Two equal links, one 32 above the other, carry a mower's cutting unit and keep it level; the lower one rests on the height cam. Datum: the middle of the link's rear pivot, x left, y rearward, z up (mm).
- Rear: between bracket cheeks whose inner faces lie at x ±43.
- Front pivot: y -130, outside the motor carrier's pads at x ±34.8.
- Steel pins 5.96 across run right through both pivots, 92.3 from head to clip.
- Cam: its ramp touches the lower link at (0, -64.5, -10). The cam is 54 across about an upright axis at y -39.5; a 10 mm shaft rises from it past both links, inside a fixed sleeve up to 18.6 across.
- A spring, 13 outside and 11.4 inside, pushes up at (40, -50, -5.5).
- Swings 8.9 degrees each way. The link must be able to lift off the cam.
- 40 N at the front pivot in a shock. Dry room.
- 120,000 a year.

One shape serves both places, so a single mould makes all 120,000; the upper link just doesn't use its nose and spring seat. PA6-GF30 is stiff enough and runs on steel pins without bushes.

The shaft rises through the middle, so the link is a frame: two arms 4.4 wide and 11 high, joined behind the rear pivot. The arms run straight and widen into eyes at the pivots. Rear eyes end at 42.7, 0.3 from the cheeks; front eyes run from 35.2 to 46 and fill the pins' length. Holes of 6.15 let the pins turn.

A second crossbar passes ahead of the cam, and a short tongue reaches back from it to a round nose of radius 3 on the ramp. Nothing hooks under the cam, so the link lifts freely. In a shock the nose carries 40 x 130 / 64.5 = 81 N. The bar, 4.4 x 8.5 over 77 mm, then sees about 29 MPa in bending, which this material bears. A spigot centres the spring, and thick places are cored.

The model, in build123d:

```python
"""Lift link. The origin is the rear pivot."""

import math
from build123d import *

def tan(degrees):
    return math.tan(math.radians(degrees))


def both(half):
    """A whole outline, or a whole set of places, from the half at +x."""
    return [*half, *[(-p[0], *p[1:]) for p in reversed(half) if p[0]]]


def rect(x0, y0, x1, y1, radius=0):
    return [(x0, y0, radius), (x1, y0, radius), (x1, y1, radius), (x0, y1, radius)]


DRAFT = 1  # degrees
DISC_Y = -172
PIVOT_Y = -42
LINK_PIN = 6
LINK = PIVOT_Y - DISC_Y
BRACKET_X = 46
BRACKET_T = 3
DECK_SPRING, DECK_SPRING_AT = (13, 0.8, 31.5), (40, -92)  # outside, wire, fitted length
FOLLOWER, FOLLOWER_R = (-64.5, -7), 3  # the middle of the lower link's round nose, from its pivot


def outline(corners, grow=0, z=0):
    """A closed wire through corners (x, y) or (x, y, radius), moved outward by grow."""
    points = [Vector(c[0], c[1], z) for c in corners]
    hand = math.copysign(1, sum(a.cross(b).Z for a, b in zip(points, points[1:] + points[:1])))
    edges, ends = [], []
    for k, corner in enumerate(corners):
        come, go = (points[k] - points[k - 1]).normalized(), (points[(k + 1) % len(points)] - points[k]).normalized()
        turn = math.atan2(come.cross(go).Z, come.dot(go))
        at = points[k] + (come + go).normalized().cross(Vector(0, 0, hand)) * (grow / math.cos(turn / 2))
        radius = max(corner[2] + grow * hand * math.copysign(1, turn), 0.25) if len(corner) > 2 and corner[2] else 0
        run = radius * math.tan(abs(turn) / 2)
        ends.append((at - come * run, at + go * run))
        if radius:
            edges.append(Edge.make_three_point_arc(ends[-1][0], at + (go - come).normalized() * (radius / math.cos(turn / 2) - radius), ends[-1][1]))
        else:
            edges.append(None)
    lines = [Edge.make_line(a[1], b[0]) for a, b in zip(ends, ends[1:] + ends[:1])]
    return Wire([e for pair in zip(edges, lines) for e in pair if e is not None])


def stack(corners, levels, plane=Plane.XY):
    """One outline lofted straight through levels (z, grow)."""
    return Solid.make_loft([plane * outline(corners, grow, z) for z, grow in levels], ruled=True)


def prism(corners, z0, z1, grow=0, draft=DRAFT, plane=Plane.XY, at=None):
    """An outline that holds at z0 (or at the height given) and leans in by the draft toward z1."""
    if not draft:
        return Solid.extrude(Face(plane * outline(corners, grow, z0)), plane.z_dir * (z1 - z0))
    lean = math.copysign(1, z1 - z0) * tan(draft)
    return stack(corners, [(z, grow - (z - (z0 if at is None else at)) * lean) for z in (z0, z1)], plane)


def across(profile, half=300):
    """A profile of (y, z) drawn through from side to side."""
    return prism(profile, -half, half, draft=0, plane=Plane.YZ)


def peg(x, y, z0, z1, d, draft=DRAFT, plane=Plane.XY):
    """A round boss or core pin, d across at z0, that narrows toward z1."""
    base = Plane(plane.from_local_coords((x, y, z0)), plane.x_dir, plane.z_dir * math.copysign(1, z1 - z0))
    height = abs(z1 - z0)
    return Solid.make_cone(d / 2, d / 2 - height * tan(draft), height, base) if draft else Solid.make_cylinder(d / 2, height, base)


def turned(profile, x=0, y=0):
    """A profile of (r, z) or (r, z, radius) revolved about an upright axis."""
    return Solid.revolve(Face(Plane.XZ * outline(profile)), 360, Axis.Z).translate((x, y, 0))


def pair(shape):
    return [shape, shape.mirror(Plane.YZ)]


def cut(*shapes):
    add(list(shapes), mode=Mode.SUBTRACT)


SIDE = Plane.YZ  # outlines in (y, z); its heights are x


def link_pins():
    return [peg(y, 0, 30, BRACKET_X + 1, LINK_PIN + 0.15, 0, SIDE) for y in (0, -LINK)]


holes = True

outer, eye = BRACKET_X - BRACKET_T - 0.3, 6.5
plan = both([(33, 4.4), (33, -eye), (38.3, -12), (38.3, 12 - LINK), (35.2, eye - LINK), (35.2, -LINK - eye), (BRACKET_X, -LINK - eye), (BRACKET_X, eye - LINK), (outer, 12 - LINK), (outer, 7.6)])
seat, (nose, drop) = (DECK_SPRING_AT[0], DECK_SPRING_AT[1] - PIVOT_Y), FOLLOWER
with BuildPart() as link:
    add(stack(plan, [(-5.5, -0.1), (0, 0), (5.5, -0.1)]))
    add(across(rect(-LINK - eye - 0.1, -6, 9, 6, 4)), mode=Mode.INTERSECT)
    add(stack(both([(40, nose - 14), (40, nose - 9.6), (2.2, nose - 9.6), (2.2, nose - 4.4), (3.6, nose - 3), (3.6, nose + 3.6, 2.5)]), [(-3, -0.1), (0, 0), (5.5, -0.1)]))  # rests on the cam, and lifts off it over a bump
    add(turned([(0, -2), (FOLLOWER_R + 0.1, -2), (FOLLOWER_R, drop - FOLLOWER_R, FOLLOWER_R - 0.05), (0, drop - FOLLOWER_R)], 0, nose))
    add([peg(*seat, 0, -5.5, DECK_SPRING[0] + 1), peg(*seat, -5.5, -7.5, DECK_SPRING[0] - 2.6, 10)])
    cut(peg(*seat, -7.6, -1.5, 6.6, 2), peg(0, nose, 5.6, -3, 2.8), *(peg(x, y, 5.6, -5.6, 3.6) for x, y in both([(38.6, -7), (40.2, 7.4 - LINK)])))  # cores
    if holes:
        cut(*(p for pin in link_pins() for p in pair(pin)))

result = link.part
```
